- Keeps a 450 g battery pack from rattling in a robot that bumps over door sills.
- The pack is pushed up into a well from below, and a cover then holds it there.
- Datum: the pack's top face and its plain end. The well's flat roof is 1.5 mm above the top.
- The pack is 36.6 mm wide, but its long edges are rounded to 9 mm.
- A socket hangs from the roof, starting 99 mm from the plain end.
- The pack may warm up in use and while charging.
- One per robot, 300,000 a year.

The pad has to fill a 1.5 mm gap whatever the mouldings' tolerances, so it is soft foam, 2 mm thick, which the roof squeezes by a quarter. A hard spacer would either rattle or keep the cover from closing.

Between the rounded edges the pack's top is flat over only 36.6 − 18 = 18.6 mm, so the pad is 16 mm wide. It is 80 mm long and starts 17 mm from the plain end. That stops it 2 mm short of the socket, as it mustn't hold the pack off the socket's blades.

To carry the pack's weight when the robot is turned over, it needs 4.4 N / (80 × 16 mm²) = 3.4 kPa, which is within reach of soft foam.

It is die cut from sheet and stuck to the pack, so it goes in and comes out with it. The corners have a 2 mm radius, so that they don't lift when the pack slides in.

The model, in CadQuery:

```python
"""Battery pad, not yet squeezed. z = 0 is the pack's top face; the origin lies in the middle of the pack's width, 57 mm from its plain end."""

import cadquery as cq

result = (
    cq.Workplane("XY")
    .rect(80, 16)
    .extrude(2)
    .edges("|Z")
    .fillet(2)
)
```
